- Joins a clamp's lever to the two links that push it.
- The lever is 7.6 mm thick with a 12 H6 hole, chamfered 0.5 mm at one face.
- A link lies on each side, from 3.9 to 9.9 mm off the lever's middle, with a PTFE-lined bush of 12 mm bore. The links swing on the pin at every stroke.
- Fixed plates pass by 10 mm from the middle on both sides, so the pin must neither touch them nor wander.
- Each link pushes with 12.1 kN at most. The bushes allow 250 MPa.
- Greased; 1 million cycles; 1,500 a year.

There is no room for a head, clip or washer, so the fit has to hold the pin. Its middle 7.2 mm is ground to 12.03 mm and pressed into the lever. The ends are ground to 11.97 mm and run in the bushes.

The length is 19.5 mm, leaving 0.25 mm to each fixed plate. With 0.5 mm chamfers, a little over 5 mm of each end bears in its bush: 12,100 / (12 × 5.15) = 196 MPa, inside the 250 allowed. A noticeably shorter pin would use up that margin.

The link's push acts about 3.4 mm outside the lever's grip. That is 41 N·m on a 12 mm round, or roughly 245 MPa of bending. Bearing steel hardened to 61 HRC takes this easily; the hardness is there for the running surface. The pin is turned, hardened and then ground, so both fits come from the last step.

The part in CadQuery (millimetres):

```python
"""Short pin. Its middle is pressed into the lever, and the links turn on its ends."""

import cadquery as cq

LEAD_IN = 0.5
PIN_BORE, PIN_PLAY = 12, 0.03
SHORT_PIN = 19.5
PIN_SEAT = 7.2
PIN_TIGHT = 0.03


def make_pin(d, length):
    return cq.Workplane("XY").cylinder(length, d / 2).faces("|Z").edges().chamfer(LEAD_IN)


pin = make_pin(PIN_BORE - PIN_PLAY, SHORT_PIN)
seat = cq.Workplane("XY").cylinder(PIN_SEAT, (PIN_BORE + PIN_TIGHT) / 2)

result = pin.union(seat)
```
